Base of a 42 g toy quadcopter; 100,000 a year. Datum: floor, craft centre, nose to −y.

- Motors: four upright 7 x 20 mm cans on the diagonals, 44 mm out, undersides at z 10.5. Two 0.6 mm leads leave each can below, plugs already fitted. Stall torque 2.2 mNm.
- Cage corners: 3.1 mm bores, 5 mm deep, 90 mm out, feet at z 29; radial 1.4 mm screws at z 31.5.
- Flight board: underside z 10.4; 1.4 mm screws at (0, −16.6), (±10.5, 1), (±10.5, 14); 1.3 mm locating holes at (0, −13.7), (9.8, 17.6).
- Cell: up to 17.5 x 32.5 x 7.5 mm, slid in from the tail under springy foam.
- Canopy: rim z 9.5; 1.3 mm pegs at (±12.3, −9.5), (±12.3, 8); side hooks at y −4.3, catching at z 7.1.
- Blue light: shines down through the floor ahead of the cell, at (±4.8, −15.9).

It must survive 2 m falls, damp air and 40 °C.

Falls load the arms far more than thrust does, so tray, arms and motor holders are one PA6 moulding without joints. Gussets carry each 3.8 mm wide arm into the full 9.5 mm height of the tray wall.

Nylon loosens its grip when damp and warm. The crush ribs in each holder therefore close to 6.8 mm over the can's lower 7 mm, and two claws reach 0.35 mm over its shoulder. Because the plug is already on, a 1.3 mm slit lets the leads drop in with the motor; a groove along the arm then takes them to the tray.

The cell bay is 18.1 x 32.8 mm, enough for the largest cell. Two 0.4 mm lips at the tail hold the cell, which rides over them against the foam.

Holder windows widen downwards by 3° a side, so the mould can shut there without rubbing. The radial screw holes in the arm tips are drilled afterwards, which saves four slides.

CAD program (CadQuery, mm):

```python
"""Frame."""

import math
import cadquery as cq

SIDES = (1, -1)
SHUT_OFF = math.tan(math.radians(3))  # the lean of a window's edge, where one half of a mould shuts on the other
CAGE_R = 90
MOTOR_R = 44
TRAY_PLAN = [(14.9, -15), (14.9, 6), (13.3, 20)]
TRAY_NOSE = -20.3
TRAY_H = 9.5
TRAY_WALL = 1
TRAY_FLOOR = 0.9
TRAY_DRAFT = 2
TRAY_BOSS_D = 2.8
NOSE_WINDOW = (6, 5.4, 8.4, 4)  # x, z, width, height
SIDE_WINDOWS = [(-4.3, 6.4), (4.5, 2.8)]  # y, length
SIDE_WINDOW_Z = 5
FLOOR_WINDOW = (4.8, -15.9, 5, 3)  # x, y, width, length; ahead of the cell, for the blue light
ARM_UNDERSIDE = [(16, 0.25), (31, 1.6), (44, 4), (54, 6.3), (66, 9.9), (76, 14.1), (84, 19.1), (89.2, 24.2), (91.6, 29)]
ARM_TOPSIDE = [(16, 4.2), (31, 5.5), (44, 7.8), (53, 9.7), (65, 13.1), (74.6, 16.9), (81.7, 21.3), (86.3, 25.5), (88.4, 29)]
ARM_W = 3.8  # at the floor; the flanks lean in by ARM_DRAFT
ARM_DRAFT = 0.8
GUSSET = [(33, 5), (41, 5), (41, 12.5), (39.5, 12)]
ROOT_GUSSET = [(17, 3), (25.4, 3), (25.4, 4.3), (21, TRAY_H), (17, TRAY_H)]  # carries an arm into the whole height of the tray's wall
GROOVE_W, GROOVE_DEPTH, GROOVE_END = 1.6, 1.5, 82  # takes the motor's leads
ARM_PEG_D, ARM_PEG_H = 2.9, 4.8
MOTOR_D, MOTOR_L = 7, 20
MOTOR_SEAT_Z = 10.5
MOTOR_TOP_Z = MOTOR_SEAT_Z + MOTOR_L
HOLDER_BORE = 6.95  # press fit on the 7 mm can of a 720 coreless motor, at the seat and over the tops of four crush ribs
HOLDER_GRIP_D, HOLDER_GRIP_L = 6.8, 7  # lower down the ribs stand further in, and keep the can from turning when the nylon is damp and warm
HOLDER_MOUTH, HOLDER_RIB_L = 7.55, 10
HOLDER_FOOT_D, HOLDER_NECK_D, HOLDER_TOP_D = 9.9, 9.2, 9  # wider at the foot, for draft
HOLDER_SLOT_W, HOLDER_SLOT_TOP = 3.2, 25  # a window widens from its top to its foot, for the mould's shut-off
HOLDER_BRIDGE = (3.1, 9.6)
CLAW_W, CLAW_CATCH = 1.5, 0.35  # over the can's shoulder
CLAW_TIP, CLAW_Z = MOTOR_D / 2 - CLAW_CATCH, MOTOR_TOP_Z + 0.1
LEAD_HOLE = (4.2, 2.6)  # the leads turn in it, and a worn motor is pushed out through it
LEAD_SLIT_W = 1.3  # down a holder's inner side: the leads drop through it with the motor, and the plug stays outside
SOCKET_FOOT_Z = ARM_TOPSIDE[-1][1]
CORNER_SCREW_Z = 31.5
CANOPY_PEGS = [(s * 12.3, y) for y in (-9.5, 8) for s in SIDES]
CANOPY_PEG_HOLE = 1.45
SCREW_PILOT = 1.1
FLIGHT_SCREWS = [(0, -16.6), *[(s * 10.5, y) for y in (1, 14) for s in SIDES]]
FLIGHT_PILOTS = [(0, -13.7), (9.8, 17.6)]  # two pegs locate the board
FLIGHT_PILOT_D = 1.2
FLIGHT_BOARD_Z, FLIGHT_BOARD_T = 10.4, 0.8
LIPO = (17, 31.5, 7.5)
POCKET_W, POCKET_L = LIPO[0] + 1.1, LIPO[1] + 1.3  # takes a cell that is 0.5 wider and 1 longer
POCKET_FRONT = -12.6
POCKET_TAIL = POCKET_FRONT + POCKET_L
POCKET_RAIL_H, STOP_T, STOP_POST_W = 3.3, 1, 4.4
CELL_LIP, CELL_LIP_X = 0.4, (5.5, 9)  # with room for a fingertip between the two


def whole(half):
    """Both sides of an outline that is given for x >= 0."""
    return [*half, *[(-x, y) for x, y in reversed(half) if x]]


def paired(solids):
    return [*solids, *[solid.mirror("YZ") for solid in solids]]


def group(solids):
    return cq.Workplane().newObject(solids)


def crossed(shape):
    """Four copies about z, on the diagonals."""
    return cq.Compound.makeCompound([shape.rotate((0, 0, 0), (0, 0, 1), angle) for angle in (45, 135, 225, 315)])


def turned(points):
    """A solid of revolution about z from (radius, z) corners."""
    return cq.Workplane("XZ").polyline(points).close().revolve(360, (0, 0), (0, 1))


def wedge(*levels):
    """A block through two or more rectangles (x0, x1, y0, y1, z)."""
    return cq.Solid.makeLoft([cq.Wire.makePolygon([(a, c, z), (b, c, z), (b, d, z), (a, d, z)], close=True) for a, b, c, d, z in levels], True)


def tray_outline(inset=0, z=0):
    side = [(x - inset, y) for x, y in TRAY_PLAN]
    side[0] = (side[0][0], side[0][1] + 0.7 * inset)
    side[-1] = (side[-1][0], side[-1][1] + 2 * inset)  # the cell bay is open at the tail
    return (
        cq.Workplane("XY", origin=(0, 0, z))
        .polyline(whole(side))
        .threePointArc((0, TRAY_NOSE + inset), side[0])
        .close()
    )


def holder_slot(side):
    """The window in one flank of a motor holder; it runs out at the foot, for the mould's blade."""
    def level(z):
        lean = (HOLDER_SLOT_TOP - z) * SHUT_OFF
        back = CLAW_TIP - 0.05 - (CLAW_Z - max(z, MOTOR_SEAT_Z)) * SHUT_OFF - max(0, MOTOR_SEAT_Z - z) * math.tan(math.radians(0.6))  # plain draft under the seat
        return MOTOR_R - HOLDER_SLOT_W / 2 - lean, MOTOR_R + HOLDER_SLOT_W / 2 + lean, *sorted((side * back, side * (6 + lean))), z
    return wedge(level(2), level(MOTOR_SEAT_Z), level(HOLDER_SLOT_TOP))


def claw_channel(side):
    """Runs on from a holder's window to the underside of its claw."""
    def level(z, draft):
        lean = (CLAW_Z - z) * SHUT_OFF
        return MOTOR_R - CLAW_W / 2 - 0.1 - lean, MOTOR_R + CLAW_W / 2 + 0.1 + lean, *sorted((side * (CLAW_TIP - 0.05 - lean), side * (3.85 + draft))), z
    return wedge(level(HOLDER_SLOT_TOP - 0.5, 0.09), level(CLAW_Z, 0))


def lead_slit():
    """Opens a holder toward the tray, from the arm's groove to the top, where it flares."""
    w, foot = LEAD_SLIT_W / 2, ARM_TOPSIDE[2][1] - GROOVE_DEPTH - 0.7
    levels = ((w, foot), (w + 0.22, MOTOR_TOP_Z - 0.8), (w + 0.6, MOTOR_TOP_Z), (w + 0.62, MOTOR_TOP_Z + 2))
    return wedge(*[(MOTOR_R - 5.4, MOTOR_R, -y, y, z) for y, z in levels])


def lead_groove():
    """The channel along the top of an arm, which climbs the root's gusset and crosses the tray's rim."""
    floor = [(r, z - GROOVE_DEPTH) for r, z in ARM_TOPSIDE]
    (inner, _), _, (toe, toe_z), (knee, _), _ = ROOT_GUSSET
    root = (
        cq.Workplane("XZ")
        .polyline([(inner - 2, 0), (toe + 1, 0), (toe + 1, toe_z - 2.3), (knee - 0.5, TRAY_H - 1.2), (inner - 2, TRAY_H - 1.2)])
        .close()
        .extrude(3, both=True)
    )
    holder = turned([(0, 0), (HOLDER_FOOT_D / 2 + 0.15, 0), (HOLDER_TOP_D / 2 + 0.1, MOTOR_TOP_Z), (0, MOTOR_TOP_Z)])
    return (
        cq.Workplane("XZ")
        .spline(floor)
        .lineTo(floor[0][0], floor[-1][1])
        .close()
        .extrude(2, both=True)
        .cut(root)
        .intersect(wedge((10, GROOVE_END, -GROOVE_W / 2, GROOVE_W / 2, 2), (10, GROOVE_END + 3, -GROOVE_W / 2 - 0.22, GROOVE_W / 2 + 0.22, 24)))
        .cut(holder.translate((MOTOR_R, 0, 0)))
    )


def holder_bore():
    """The room for a motor and its leads: drafted, but for the crush ribs."""
    r, grip = HOLDER_BORE / 2, HOLDER_GRIP_D / 2
    lead_hole = (
        cq.Workplane("XY", origin=(0, 0, -MOTOR_SEAT_Z))
        .placeSketch(cq.Sketch().rect(*LEAD_HOLE).vertices().fillet(1.2))
        .extrude(MOTOR_SEAT_Z, taper=1)
        .mirror("XY")
    )
    crush_rib = cq.Solid.makeLoft(
        [cq.Wire.makePolygon([(crest, 0, MOTOR_SEAT_Z + up), *[(crest + 0.6, s * 0.55, MOTOR_SEAT_Z + up) for s in SIDES]], close=True)
         for crest, up in ((grip, -0.5), (grip, HOLDER_GRIP_L), (r, HOLDER_RIB_L), (r + 0.3, HOLDER_RIB_L + 1.5))],
        True,
    )
    return (
        turned([(0, MOTOR_SEAT_Z), (r, MOTOR_SEAT_Z), (HOLDER_MOUTH / 2, MOTOR_TOP_Z + 1.5), (0, MOTOR_TOP_Z + 1.5)])
        .rotate((0, 0, 0), (0, 0, 1), 90)
        .union(lead_hole)
        .cut(crossed(crush_rib))
    )


def motor_holder():
    below = cq.Workplane("XZ").polyline([(36, -1), (52, -1), (52, 5.9), (36, 2.6)]).close().extrude(6, both=True)
    bridge = (
        cq.Workplane("XY", origin=(MOTOR_R, 0, HOLDER_SLOT_TOP))
        .rect(*HOLDER_BRIDGE)
        .extrude(MOTOR_TOP_Z + 0.8 - HOLDER_SLOT_TOP, taper=1)
    )
    # a lug that guides the can in
    lug = (
        cq.Workplane("XY", origin=(MOTOR_R + HOLDER_TOP_D / 4 - 0.075, 0, MOTOR_TOP_Z - 1))
        .rect(HOLDER_TOP_D / 2 - 0.15, 1.5)
        .extrude(2.4, taper=1)
    )
    return (
        turned([(0, 1), (HOLDER_FOOT_D / 2, 1), (HOLDER_NECK_D / 2, HOLDER_SLOT_TOP), (HOLDER_TOP_D / 2, MOTOR_TOP_Z), (0, MOTOR_TOP_Z)])
        .translate((MOTOR_R, 0, 0))
        .cut(below)
        .union(bridge)
        .union(lug)
    )


def arm():
    """One arm along +x, with its motor holder and the peg for a corner socket."""
    lean = SOCKET_FOOT_Z * math.tan(math.radians(ARM_DRAFT))
    flanks = wedge((10, 100, -ARM_W / 2, ARM_W / 2, 0), (10, 100, lean - ARM_W / 2, ARM_W / 2 - lean, SOCKET_FOOT_Z))
    part = (
        cq.Workplane("XZ")
        .spline(ARM_UNDERSIDE)
        .lineTo(*ARM_TOPSIDE[-1])
        .spline(ARM_TOPSIDE[::-1])
        .close()
        .extrude(ARM_W, both=True)
        .intersect(flanks)
    )
    # the two long edges of the underside
    part = part.edges().filter(lambda e: e.Length() > 82 and abs(e.Center().y) > 1).fillet(0.5)
    gussets = (
        cq.Workplane("XZ")
        .polyline(GUSSET).close()
        .polyline(ROOT_GUSSET).close()
        .extrude(ARM_W, both=True)
        .intersect(flanks)
    )
    peg = turned([(0, 0), (ARM_PEG_D / 2, 0), (ARM_PEG_D / 2 - 0.05, ARM_PEG_H - 0.3), (ARM_PEG_D / 2 - 0.35, ARM_PEG_H), (0, ARM_PEG_H)])
    claw = (
        cq.Workplane("YZ", origin=(MOTOR_R, 0, 0))
        .polyline([(CLAW_TIP, CLAW_Z), (4.5, CLAW_Z), (4.45, MOTOR_TOP_Z + 1.4), (3.8, MOTOR_TOP_Z + 1.4), (CLAW_TIP, MOTOR_TOP_Z + 0.5)])
        .close()
        .extrude(CLAW_W / 2, both=True)
    )
    part = (
        part.union(gussets)
        .union(motor_holder())
        .union(peg.translate((CAGE_R, 0, SOCKET_FOOT_Z)))
        .cut(holder_bore().translate((MOTOR_R, 0, 0)))
        .union(claw)
        .union(claw.mirror("XZ"))
    )
    for side in SIDES:
        part = part.cut(holder_slot(side)).cut(claw_channel(side))
    return part.cut(lead_slit())


def nose_windows(reach=6):
    x, z, w, h = NOSE_WINDOW
    return (
        cq.Workplane("XZ", origin=(0, TRAY_NOSE + 4.6, 0))
        .pushPoints([(x, z), (-x, z)])
        .rect(w, h)
        .extrude(reach)
        .edges("|Y")
        .fillet(1.3)
    )


def side_windows(reach=4):
    windows = cq.Workplane("YZ", origin=(12.6, 0, 0))
    for y, length in SIDE_WINDOWS:
        windows = windows.moveTo(y, SIDE_WINDOW_Z).rect(length, NOSE_WINDOW[3])
    return windows.extrude(reach).edges("|X").fillet(1)


def rib(x, y, top):
    """A drafted rib on the tray's floor."""
    lean = (top - 0.5) * math.tan(math.radians(0.6))
    return wedge((x[0] - lean, x[1] + lean, y[0] - lean, y[1] + lean, 0.5), (*x, *y, top))


def cell_pocket():
    """Rails beside the cell and a broad stop in front of it. The posts and the tail walls carry the board under its plugs."""
    side, front, rear, mouth = POCKET_W / 2 + 0.05, POCKET_FRONT - 0.1, FLIGHT_SCREWS[-1][1], POCKET_TAIL - 1.2
    post = cq.Workplane(obj=rib((-STOP_POST_W / 2, STOP_POST_W / 2), (front - 2, front), FLIGHT_BOARD_Z))
    post = post.edges().filter(lambda e: e.Length() > 5 and e.Center().y > front - 1).fillet(0.8)
    # rounded, to lead the cell in
    wall_end = turned([(0, 0.5), (0.82, 0.5), (0.72, FLIGHT_BOARD_Z), (0, FLIGHT_BOARD_Z)]).translate((side + 0.78, mouth, 0))
    return (
        post.union(rib((-side - 0.5, side + 0.5), (front - STOP_T, front + 0.06), POCKET_RAIL_H))
        .union(group(paired([
            rib((side, side + 0.9), (front - 0.5, rear), POCKET_RAIL_H - 0.2),
            rib((side - 1.6, side + 1), (front - STOP_T - 0.1, front - 0.02), FLIGHT_BOARD_Z),
            rib((side + 0.06, side + 1.5), (rear, mouth), FLIGHT_BOARD_Z),
        ])))
        .union(wall_end)
        .union(wall_end.mirror("YZ"))
    )


def frame_moulding():
    bay = tray_outline(TRAY_WALL + 0.3, -TRAY_H - 0.1).extrude(TRAY_H + 0.1 - TRAY_FLOOR, taper=0.6).mirror("XY")
    _, (boss_x, middle), *_, (_, rear) = FLIGHT_SCREWS
    frame = tray_outline().extrude(TRAY_H, taper=TRAY_DRAFT).union(crossed(arm().val())).cut(bay)

    for places, top in ((FLIGHT_SCREWS, FLIGHT_BOARD_Z), (CANOPY_PEGS, TRAY_H)):
        boss = turned([(0, 0.5), (TRAY_BOSS_D / 2 + 0.1, 0.5), (TRAY_BOSS_D / 2, top), (0, top)]).val()
        frame = frame.union(group([boss.translate((x, y, 0)) for x, y in places]))

    # webs tie the bosses to the wall, and box in the roots of the rear arms
    frame = frame.union(group([
        rib((-0.5, 0.5), (TRAY_NOSE + 0.9, POCKET_FRONT - 1), TRAY_H - 0.4),
        *paired([
            rib((boss_x, 13.9), (middle - 0.5, middle + 0.5), TRAY_H - 0.4),
            rib((boss_x - 0.5, 13.1), (rear - 1.2, rear + 0.6), TRAY_H - 1.5),
            rib((POCKET_W / 2 + 0.3, 13.5), (rear - 3.6, rear - 2.6), TRAY_H - 1.5),
        ]),
    ]))
    frame = frame.union(cell_pocket())

    pilot = turned([(0, 0), (FLIGHT_PILOT_D / 2, 0), (FLIGHT_PILOT_D / 2 - 0.01, FLIGHT_BOARD_T), (0.35, FLIGHT_BOARD_T + 0.5), (0, FLIGHT_BOARD_T + 0.5)])
    for x, y in FLIGHT_PILOTS:
        frame = frame.union(pilot.translate((x, y, FLIGHT_BOARD_Z)))

    # the cell rides over these lips, against its foam pad
    tail, top = POCKET_TAIL, TRAY_FLOOR + CELL_LIP
    lip = (
        cq.Workplane("YZ", origin=(CELL_LIP_X[0], 0, 0))
        .polyline([(tail - 1, 0), (tail + 2.1, 0), (tail + 2.1, TRAY_FLOOR - 0.15), (tail + 0.7, top), (tail + CELL_LIP / 2, top), (tail, TRAY_FLOOR), (tail - 1, TRAY_FLOOR)])
        .close()
        .extrude(CELL_LIP_X[1] - CELL_LIP_X[0])
    )
    frame = frame.union(lip).union(lip.mirror("YZ"))

    frame = frame.cut(crossed(lead_groove().val()))
    frame = frame.cut(crossed(wedge((20.4, 25, -0.75, 0.75, -0.5), (20.6, 21.4, -0.65, 0.65, 6))))  # cores each root from below

    x, y, w, length = FLOOR_WINDOW
    floor_windows = (
        cq.Workplane("XY")
        .pushPoints([(x, y), (-x, y)])
        .rect(w, length)
        .extrude(TRAY_FLOOR + 0.1)
        .edges("|Z")
        .fillet(1.2)
    )
    # finger notch, under the cell's taped end
    notch = (
        cq.Workplane("XY", origin=(0, POCKET_TAIL + 0.8, 0))
        .rect(2 * CELL_LIP_X[0] - 0.6, 6)
        .extrude(TRAY_FLOOR + 0.1)
        .edges("|Z")
        .fillet(2)
    )
    frame = frame.cut(floor_windows).cut(notch)
    frame = frame.cut(nose_windows()).cut(side_windows()).cut(side_windows().mirror("YZ"))

    for places, d, top in ((FLIGHT_SCREWS, SCREW_PILOT, FLIGHT_BOARD_Z), (CANOPY_PEGS, CANOPY_PEG_HOLE, TRAY_H)):
        frame = (
            frame.copyWorkplane(cq.Workplane("XY", origin=(0, 0, top)))
            .pushPoints(places)
            .cskHole(d, d + 0.3, 82, depth=4.5)
        )
    return frame


def make_frame():
    length = ARM_PEG_D + 1
    screw = cq.Workplane("YZ", origin=(CAGE_R - length / 2, 0, CORNER_SCREW_Z)).circle(SCREW_PILOT / 2).extrude(length)
    return frame_moulding().cut(crossed(screw.val()))


result = make_frame()
```
